We need the foot of a 50 kg handling robot, 1,000 a year, for indoor use. Measure from the mounting face and the turning axis, with x to the back.

- Floor plate: M20 threads at (±200, ±160) and (±160, ±200), 12 mm dowels at (−195, −195) and (195, 195).
- Reducer: 320 mm spigot, seated at height 150, sixteen M12 on 345; it reaches down to 108.
- A 70 mm cable tube on the axis runs in a 90 mm seal, 10 wide, below the reducer.
- Cable plates: 372 by 152 together, 375 behind the axis, centred at height 92.
- A stop arm, 20 mm thick, pivots on a 32 mm collar 333 behind the axis, at height 181, and leans on faces 44 either side.
- The turning head starts at height 213. Its 36 mm stop pin circles at radius 228, reaches down to 184 and pushes the arm.
- A 360 mm cover shuts the underside.

Loads are 7,200 N m tilting and 5,600 N m turning. A crash puts 55 kN on the collar and 110 kN on one face.

The part joins a round reducer seat, a cable room and a stop in one body, so I cast it in ductile iron round a core. The foot is 455 mm square and stands on four machined corner pads, 6 mm proud, so it can't rock on its middle. Tilting about the far pad edge, 7,200 N m puts only about 4.6 kN on the worst M20.

Iron columns rise from the pads towards the reducer's seat and carry that load straight down. A deck between reducer and cable room holds the seal. The connector box behind has walls of about 12 mm, 20 mm at the back, and two windows.

The collar sits 20 mm deep in a boss: 55,000 / (32 × 20) = 86 MPa on average. The push comes above the socket, so its rim sees several times that. Each stop cheek is 27 mm thick and 64 long. With 110 kN acting 10 mm up, its root sees about 140 MPa averaged over that length, and more at the end towards the axis, where most of the load lands. Socket and cheeks both need a crash test.

The box's roof carries the cheeks, so it is 25 mm thick. The 110 kN acts 23.5 mm above its middle, which makes about 2,590 N m. With half of that going to each side, over the roof's full 103 mm from front wall to back wall, it sees about 120 MPa, and over the cheek's own 64 mm alone about 190. Common ductile irons yield at 250 to 320. A roof of 12 mm, like the walls, would see about 380 MPa even over the full 103 mm.

The part in build123d (millimetres):

```python
"""Base."""

import math
from dataclasses import dataclass, replace
from functools import cache
from build123d import *

PITCH = {3: 0.5, 4: 0.7, 5: 0.8, 6: 1, 8: 1.25, 10: 1.5, 12: 1.75, 20: 2.5}
TAP_DRILL = {3: 2.5, 4: 3.3, 5: 4.2, 6: 5, 8: 6.8, 10: 8.5, 12: 10.2, 20: 17.5}
CLEARANCE = {3: 3.4, 4: 4.5, 5: 5.5, 6: 6.6, 8: 9, 10: 11, 12: 13.5, 20: 22}
CAP_HEAD = {3: (5.5, 2.5), 4: (7, 3), 5: (8.5, 4), 6: (10, 5), 8: (13, 6), 10: (16, 8), 12: (18, 10), 20: (30, 17)}  # ISO 4762: head, key
DRILL_POINT = 118
STOCK = 3  # on a casting's machined faces
DRAFT = 1.5
LEAD_IN, O_RING_LEAD = 0.5, 1
ON_PLANE = (Align.CENTER, Align.CENTER, Align.MIN)


def to_x(x, y=0, z=0, way=1):
    return Plane((x, y, z), x_dir=(0, 1, 0), z_dir=(way, 0, 0))


def to_y(x, y, z, way=1):
    return Plane((x, y, z), x_dir=(1, 0, 0), z_dir=(0, way, 0))


def to_z(x, y, z, way=1):
    return Plane((x, y, z), x_dir=(1, 0, 0), z_dir=(0, 0, way))


def shifted(plane, x, y, z=0):
    return Plane(plane.location * Pos(x, y, z))


def turned(plane, angle):
    return Plane(plane.location * Rot(0, 0, angle))


def flipped(plane):
    return Plane(plane.origin, x_dir=plane.x_dir, z_dir=-plane.z_dir)


def inside(frame, plane):
    return Plane(frame.location * plane.location)


def polar(radius, angle):
    return radius * math.cos(math.radians(angle)), radius * math.sin(math.radians(angle))


def circle_of(count, diameter, first=None):
    first = 180 / count if first is None else first
    return tuple(polar(diameter / 2, first + 360 * k / count) for k in range(count))


def corners_of(length, width):
    return tuple((i * length / 2, j * width / 2) for i, j in ((1, 1), (-1, 1), (-1, -1), (1, -1)))


def outline_of(corners, plane=Plane.XY):
    """A sketch through corners (x, y); a third number rounds that corner."""
    with BuildSketch(plane) as sketch:
        with BuildLine():
            Polyline(*[c[:2] for c in corners], close=True)
        make_face()
        for x, y, radius in (c for c in corners if len(c) == 3):
            fillet(sketch.vertices().sort_by_distance((x, y, 0))[0], radius)
    return sketch.sketch


def revolved(corners, plane=Plane.XY, mode=Mode.ADD):
    """Revolves the corners (radius, z) about the plane's normal."""
    half = Plane(plane.origin, x_dir=plane.x_dir, z_dir=-plane.y_dir)
    revolve(outline_of(corners, half), Axis(plane.origin, plane.z_dir), mode=mode)


def disc(plane, d, height, mode=Mode.ADD, at=((0, 0),)):
    with Locations(plane), Locations(*at):
        Cylinder(d / 2, height, align=ON_PLANE, mode=mode)


def pad(plane, length, width, radius, height, mode=Mode.ADD, taper=0):
    with BuildSketch(plane) as sketch:
        SlotOverall(length, width) if 2 * radius == width else RectangleRounded(length, width, radius)
    extrude(sketch.sketch, height, taper=taper, mode=mode)


@dataclass(eq=False)
class Seat:
    """A machined round face, recess or bore. Its floor lies on the plane; cored is what is open already."""
    name: str
    plane: Plane
    d: float
    depth: float
    cored: float = 0
    fit: bool = False  # H7, with a lead-in
    lead: float = LEAD_IN

    def cut(self):
        r, lead = self.d / 2, self.lead * self.fit
        mouth = [(r, self.depth - lead), (r + lead, self.depth)] if lead else [(r, self.depth)]
        revolved([(0, 0), (r, 0), *mouth, (0, self.depth)], self.plane, Mode.SUBTRACT)


@dataclass(eq=False)
class Flat:
    """A machined pad or pocket with round corners."""
    name: str
    plane: Plane
    length: float
    width: float
    depth: float = STOCK + 1
    radius: float = 11
    cored: float = 0

    def cut(self):
        pad(self.plane, self.length, self.width, self.radius, self.depth, Mode.SUBTRACT)


@dataclass(eq=False)
class Holes:
    """Holes from the plane inward. A tapped one has its major diameter as deep as the thread; a spot face (diameter, height) stands on the plane."""
    name: str
    plane: Plane
    at: tuple
    d: float
    depth: float
    tap: float = 0
    thread: float = 0
    pitch: float = 0
    spot: tuple = ()
    reamed: bool = False

    @property
    def drill(self):
        return round(self.d - 0.3, 1) if self.reamed else self.d

    def cut(self):
        r, top = self.drill / 2, self.spot[1] if self.spot else 0
        mouth = [(self.spot[0] / 2, top), (self.spot[0] / 2, 0)] if self.spot else []
        wide, deep = (self.tap / 2, self.thread) if self.tap else (self.d / 2, self.depth - 0.5)
        wall = [(wide, 0), (wide, -deep), (r, -deep)] if wide > r else [(r, 0)]
        with BuildPart(mode=Mode.PRIVATE) as hole:
            revolved([(0, top), *mouth, *wall, (r, -self.depth), (0, -self.depth - r / math.tan(math.radians(DRILL_POINT / 2)))])
        with Locations(self.plane), Locations(*self.at):
            add(hole.part, mode=Mode.SUBTRACT)


def tapped(name, plane, at, m, thread, spot=()):
    return Holes(name, plane, at, TAP_DRILL[m], thread + math.ceil(2.5 * PITCH[m]), m, thread, PITCH[m], spot)


def grease_ports(plane, at, depth):
    return Holes("grease ports", plane, at, 8.8, depth, PLUG_D, PLUG_LENGTH + 3, PLUG_PITCH)


def home_mark(plane):
    """One of a pair across a joint; they stand in line at that axis's zero"""
    return Holes("home mark", plane, ((0, 0),), 4, 2.5)


def machine(*groups):
    for group in groups:
        for feature in group:
            feature.cut()


@dataclass(frozen=True)
class Screws:
    """A set of cap screws. Planes given to it lie on the joint, their normal toward the heads."""
    m: int
    length: int
    grip: float
    at: tuple = ((0, 0),)

    def tapped(self, name, joint, through=0):
        return tapped(name, joint, self.at, self.m, through + math.ceil(2 * PITCH[self.m]) if through else self.length - self.grip + math.ceil(1.6 * PITCH[self.m]))

    def clear(self, name, joint, sunk=0):
        return Holes(name, joint.offset(self.grip), self.at, CLEARANCE[self.m], self.grip + 1, spot=(CAP_HEAD[self.m][0] + (1 if self.m < 8 else 2), sunk) if sunk else ())

    def places(self, joint):
        return [joint.location * Pos(x, y, self.grip) for x, y in self.at]


@dataclass(frozen=True)
class Dowels:
    """Dowels that stand half in each piece. Planes given to it lie on the joint."""
    d: int
    length: int
    at: tuple

    def holes(self, joint, way=1):
        """In the piece behind the plane, or with way -1 in the one before it."""
        return Holes("dowel", joint if way > 0 else flipped(joint), tuple((x, way * y) for x, y in self.at), self.d, self.length // 2 + 2, reamed=True)


@dataclass(frozen=True)
class Hatch:
    """A plate on the back of the connector box: where its middle lies, its width, and its window's."""
    x: int
    width: int
    window: int
    screws: Screws


@dataclass(frozen=True)
class Teeth:
    """Spur teeth about z, from start to end, one of them on +x."""
    module: float
    count: int
    start: float = 0
    end: float = 0
    shift: float = 0

    @property
    def radius(self):
        return self.module * self.count / 2

    @property
    def tip_d(self):
        return self.module * (self.count + 2)

    @property
    def root_d(self):
        return self.module * (self.count + 2 * self.shift - 2.5)

    @property
    def backlash(self):
        return round(BACKLASH * self.module, 3)


@dataclass(frozen=True)
class Reducer:
    """A two-stage cycloidal reducer. Its carrier's face lies on z = 0 and its body below; seat is the depth of the case's bolting face."""
    name: str
    kg: float
    ratio: int
    pins: int
    flange_d: int
    body_d: int
    out_d: int
    length: int
    lip: int
    seat: int
    race: int
    crank_r: int
    crank_d: int
    bore: int
    pilot: int
    case_screws: Screws
    out_screws: Screws
    dowel: Dowels
    planets: Teeth = None
    seal: tuple = ()  # the carrier has a seat for this lip seal, behind its pilot

    @property
    def back(self):
        return 2 - self.planets.start if self.planets else self.length

    @property
    def room(self):
        """Where the discs lie, between the carrier's two plates."""
        return -self.length + self.race + 4, -self.lip - self.race - 6


OVERTRAVEL = 2  # degrees past half a turn, either way, at which the turning head meets its stop
BACKLASH = 0.06
PLUG_D, PLUG_PITCH, PLUG_LENGTH = 9.728, 0.907, 8  # DIN 906 R1/8
J1_REDUCER = Reducer("cycloidal reducer, hollow, 26 to 1, 3100 N m", 58, 26, 52, 370, 320, 304, 110, 14, 68, 12, 92, 36, 100, 120,
                     Screws(12, 45, 25, circle_of(16, 345)), Screws(12, 55, 35, tuple(polar(130, side * a) for side in (1, -1) for a in range(45, 106, 12))), Dowels(10, 24, (polar(130, 155),)))
J1_FACE = 218
J1_SEAT = J1_FACE - J1_REDUCER.seat
TUBE_SEAL = (70, 90, 10)
FOOT, FOOT_T, FOOT_RELIEF, FOOT_PAD = 455, 36, 6, 100
BASE_BOLTS = Screws(20, 60, 37, tuple(sorted(corners_of(400, 320) + corners_of(320, 400), key=lambda at: at[1])))
BASE_WASHER = (21, 37, 3)
BASE_DOWELS, BASE_DOWEL_D = ((-195, -195), (195, 195)), 12
DRUM = ((0, 20), (224, 20), (223, 38), (217, 44, 6), (214, 174, 12), (203, 178, 3), (202, 209, 3), (0, 209))
BOX_FRONT, BOX_BACK, BOX_WIDTH, BOX_TOP, BOX_WALL = 238, 375, 400, 180, 12
BOX_ROOF = 25  # thicker than the walls: the cheeks of the swinging stop stand on it
DECK_UNDER, DECK_TOP = 84, 102
BASE_COVER_D, BASE_COVER_SCREWS = 360, Screws(4, 8, 2, circle_of(12, 344))  # shuts the core's opening under the cable room, on liquid gasket
J1_BORE = J1_REDUCER.body_d + 0.2  # milled, so it has more play than a bored seat
PANEL_Z = 92
PANEL_T = 6
WINDOW_HEIGHT = 108
WINDOW_R = 12
GASKET_SPACER = (6.4, 10, 4)
CONNECTOR_HATCH = Hatch(-62, 248, 200, Screws(6, 16, PANEL_T + GASKET_SPACER[2], corners_of(224, 130) + corners_of(74, 130)))
BATTERY_HATCH = Hatch(125, 122, 86, replace(CONNECTOR_HATCH.screws, at=corners_of(98, 130)))  # comes off with the cables plugged in
HATCHES = (CONNECTOR_HATCH, BATTERY_HATCH)
PANEL_SCREWS = replace(CONNECTOR_HATCH.screws, at=tuple((hatch.x + x, y) for hatch in HATCHES for x, y in hatch.screws.at))
EARTH_SCREW, BASE_EARTHS = Screws(5, 6, 0), ((150, 66), (150, 106))  # the casting has two, on the box's front wall: for the inlet's earth, and for the strap to the plate
STOP_R = 228
STOP_PIN_D = 36
PIN_WAY, PIN_WAY_ANGLE = ((230, 110), (203, 114, 6), (201, 212), (230, 212)), 125  # a flat on the drum, over which the pin is changed with the head in place
SWING = 22
SWING_Z = 181
SWING_T = 20
SWING_NOSE = 14
SWING_CHEEKS = 44
SWING_BORE = 32
SWING_X = round(STOP_R + (SWING_NOSE + STOP_PIN_D / 2 + polar(STOP_R, OVERTRAVEL)[1] * polar(1, SWING)[0]) / polar(1, SWING)[1])
COLLAR_SUNK = 20
COLLAR_SCREW = Screws(12, 50, 33)
BRACKET_T = 6
STAY_AT = (-76, 54)
STAY_SCREWS = Screws(6, 16, BRACKET_T, ((-7, 48), (14, 48)))
STAY_FRAME, SWING_FACE = to_y(BOX_FRONT + BOX_WALL + 2, *STAY_AT, -1), to_z(SWING_X, 0, SWING_Z)
FOOT_PADS = corners_of(FOOT - FOOT_PAD - 4, FOOT - FOOT_PAD - 4)
PANEL_FACE, BASE_EARTH_SEATS = to_x(BOX_BACK, 0, PANEL_Z), [to_x(BOX_FRONT + BOX_WALL + 2, *at) for at in BASE_EARTHS]
BASE_COVER_SEAT = to_z(0, 0, FOOT_RELIEF + BASE_COVER_SCREWS.grip, -1)
BASE_CUTS = {
    "datum": [Holes("locating holes", to_z(0, 0, FOOT_T), BASE_DOWELS, BASE_DOWEL_D, FOOT_T, reamed=True)],
    "under": [*(Flat("foot pad", to_z(x, y, 0, -1), FOOT_PAD + 4, FOOT_PAD + 4) for x, y in FOOT_PADS),
              Seat("cover seat", BASE_COVER_SEAT, BASE_COVER_D + 2, STOCK, 320), BASE_COVER_SCREWS.tapped("cover screws", BASE_COVER_SEAT, 12)],
    "top": [Seat("reducer flange", to_z(0, 0, J1_SEAT), J1_REDUCER.flange_d + 4, STOCK + 1, J1_REDUCER.body_d - 2 * STOCK),
            Seat("reducer bore", to_z(0, 0, 126), J1_BORE, J1_SEAT - 126, J1_REDUCER.body_d - 2 * STOCK, True, O_RING_LEAD),
            Seat("seal seat", to_z(0, 0, DECK_TOP - 11), TUBE_SEAL[1], 11, 76, True),
            J1_REDUCER.case_screws.tapped("reducer screws", to_z(0, 0, J1_SEAT)),
            Holes("bolt holes", to_z(0, 0, BASE_BOLTS.grip - BASE_WASHER[2]), BASE_BOLTS.at, CLEARANCE[20], FOOT_T - 10, spot=(40, 4))],
    "stop": [Flat("way for the swinging stop", shifted(SWING_FACE, -19, 0), 112, 2 * SWING_CHEEKS, SWING_T + 2),
             Seat("collar seat", SWING_FACE.offset(-COLLAR_SUNK), SWING_BORE, COLLAR_SUNK, fit=True), COLLAR_SCREW.tapped("collar screw", SWING_FACE.offset(-COLLAR_SUNK), 17)],
    "jig": [Holes("bolt holes, through", to_z(0, 0, FOOT_T), BASE_BOLTS.at, CLEARANCE[20], FOOT_T + 1),
            PANEL_SCREWS.tapped("plate screws", PANEL_FACE), *(EARTH_SCREW.tapped("earth screw", seat) for seat in BASE_EARTH_SEATS),
            STAY_SCREWS.tapped("stay screws", inside(STAY_FRAME, to_x(0))), home_mark(to_y(0, DRUM[-2][0], 200)), grease_ports(to_y(0, 221, 116), ((0, 0),), 62)]}


@cache
def base_skin():
    with BuildPart() as skin:
        middle = (BOX_FRONT + BOX_BACK + 20) / 2
        pad(to_z(middle, 0, FOOT_RELIEF), BOX_BACK + 20 - BOX_FRONT, BOX_WIDTH + 6, 14, BOX_TOP - FOOT_RELIEF, taper=1)
        fillet(skin.edges().group_by(Axis.Z)[-1], 7)
        pad(to_z(200, 0, FOOT_RELIEF), 140, 270, 12, BOX_TOP - 22, taper=DRAFT)  # neck between drum and box
        pad(to_z(230, 0, FOOT_RELIEF), 80, BOX_WIDTH, 8, FOOT_T - FOOT_RELIEF - 2, taper=DRAFT)
        pad(to_z(0, 0, FOOT_RELIEF), FOOT, FOOT, 16, FOOT_T - FOOT_RELIEF, taper=DRAFT)
        revolved(DRUM, Plane.XY.rotated((0, 0, 10)))
        extrude(outline_of(PIN_WAY, Plane.XZ.rotated((0, 0, PIN_WAY_ANGLE))), 90, both=True, mode=Mode.SUBTRACT)
        for x, y in FOOT_PADS:
            pad(to_z(x, y, FOOT_RELIEF, -1), FOOT_PAD, FOOT_PAD, 15, FOOT_RELIEF + STOCK, taper=3)
        pad(to_z(0, 210, FOOT_T - 2), 36, 26, 6, 100, taper=DRAFT)  # rib for the grease outlet
        pad(shifted(SWING_FACE, -14, 0, -5), 92, 2 * SWING_CHEEKS - 2, 10, 5 + STOCK, taper=DRAFT)
        for side in (1, -1):  # cheeks of the swinging stop
            pad(shifted(SWING_FACE, -33, side * (SWING_CHEEKS + 12), -5), 64, 30, 5, SWING_T + 6, taper=DRAFT)
    return skin.part


@cache
def base_rooms():
    """The reducer's well, and the cable room under it that opens into the connector box."""
    with BuildPart() as rooms:
        bore = J1_REDUCER.body_d / 2
        revolved([(0, -30), (160, -30), (160, FOOT_RELIEF + 8), (198, 30, 10), (198, 96, 8), (180, 96, 4), (174, DECK_UNDER, 4), (38, DECK_UNDER), (38, DECK_TOP), (bore + 3, DECK_TOP, 4),
                  (bore + 3, 126), (bore - STOCK, 130), (bore - STOCK, J1_SEAT + STOCK), (189, J1_SEAT + STOCK), (190, 209), (188, 240), (0, 240)], Plane.XY.rotated((0, 0, 90)))
        disc(to_z(0, 0, FOOT_RELIEF + 2), 50, 92, Mode.SUBTRACT, circle_of(4, 396))  # ribs from the foot pads up to the reducer's seat
        pad(to_x(140, 0, 48), 220, 64, 12, 130)
        with BuildPart():  # the neck is hollow up to its roof
            pad(to_x(150, 0, 90), 226, 120, 12, 110)
            disc(turned(Plane.XY, 180), 410, BOX_TOP, Mode.SUBTRACT)
        with BuildPart() as box:
            floor, roof = FOOT_RELIEF + BOX_WALL - 2, BOX_TOP - BOX_ROOF
            pad(to_x(BOX_FRONT + BOX_WALL + 2, 0, (floor + roof) / 2), BOX_WIDTH - 2 * BOX_WALL, roof - floor, 10, BOX_BACK - BOX_FRONT - BOX_WALL - 22)
            fillet(box.edges().group_by(Axis.X)[-1], 5)
            disc(flipped(SWING_FACE), 52, COLLAR_SUNK + 17, Mode.SUBTRACT)
        for hatch in HATCHES:
            pad(shifted(PANEL_FACE, hatch.x, 0, -30), hatch.window, WINDOW_HEIGHT, WINDOW_R, 31)
        pad(PANEL_FACE, BOX_WIDTH + 20, BOX_TOP + 10, 4, 40)
    return rooms.part


def dowel_reliefs():
    for x, y in BASE_DOWELS:
        revolved([(0, -4), (13, -4), (11, 5.5), (0, 5.5)], to_z(x, y, 0), Mode.SUBTRACT)


@cache
def base_casting():
    with BuildPart() as casting:
        add(base_skin())
        add(base_rooms(), mode=Mode.SUBTRACT)
        dowel_reliefs()
    return casting.part


with BuildPart() as base:
    add(base_casting())
    machine(*BASE_CUTS.values())

result = base.part
```
